When a robot's hand comes down on a pipette holder, it may be up to 3 mm aside. Two pegs on the holder must bring it to centre. Design the peg.

Heights are from the top of the holder's steel plate, which is 6 mm thick with a reamed hole of 4.98. The hand's prong lands on that surface. It is 10 mm thick, with a hole of 5.02 mm countersunk at 90° to 7 mm on both faces. The other peg meets a second prong of the same kind, whose hole is a slot, 0.8 mm longer along the line of the two pegs; it takes up the error in their pitch. Above the prong there is free room of 5 mm.

Play in the prong should be about 0.1 mm: enough to slip off freely, little enough to keep the holder upright. The peg meets light side pushes of a few newtons, thousands of times, and is wiped with ethanol. It must never pull out upward with the hand. Three holders with two pegs each make 2,400 a year.

A small round part in this number is turned from bar in one go, point first, and parted off. Stainless 303 machines well and bears the wiping.

The point is 1 mm across. In a 7 mm mouth it still enters when it is (7 - 1) / 2 = 3 mm aside. A cone 3 mm long then leads to the guide.

The guide is 4.92 mm across, 0.1 less than the prong's hole, and 9 mm long. The countersink takes the first millimetre, so 8 mm of it guide, and the holder can tilt by 0.1 / 8, or 0.7°, at most.

The shank is 5 mm across and fills the plate's 6 mm, with 0.02 mm of press. Being the thicker end, it goes in from below, point first. The press alone holds it against an upward pull, which stays slight because the guide has play. A 0.5 mm cone between guide and shank starts the press straight and ends flush with the plate, so the prong lies flat.

CAD program (build123d, mm):

```python
"""Tool peg."""

from functools import cache
from build123d import *

SLIP = 0.02
LEAD_IN = 0.5
TOOL_PEG_D = 5
TOOL_PEG_PLAY = 0.1
TOOL_PEG_L = 9
TOOL_PEG_POINT = (1, 3)
KEEPER_T = 6


def tool_peg_profile():
    """From its point to its foot. It is pressed in from below, point first."""
    (tip, point), guide, shank = TOOL_PEG_POINT, (TOOL_PEG_D + SLIP - TOOL_PEG_PLAY) / 2, TOOL_PEG_D / 2
    return [(tip / 2, TOOL_PEG_L + point), (guide, TOOL_PEG_L), (guide, 0), (shank, -LEAD_IN), (shank, -KEEPER_T)]


@cache
def make_tool_peg():
    profile = tool_peg_profile()
    return revolved([(0, profile[0][1]), *profile, (0, -KEEPER_T)])


def revolved(profile):
    with BuildPart() as piece:
        with BuildSketch(Plane.XZ):
            Polygon(*profile, align=None)
        revolve(axis=Axis.Z)
    return piece.part


result = make_tool_peg()
```
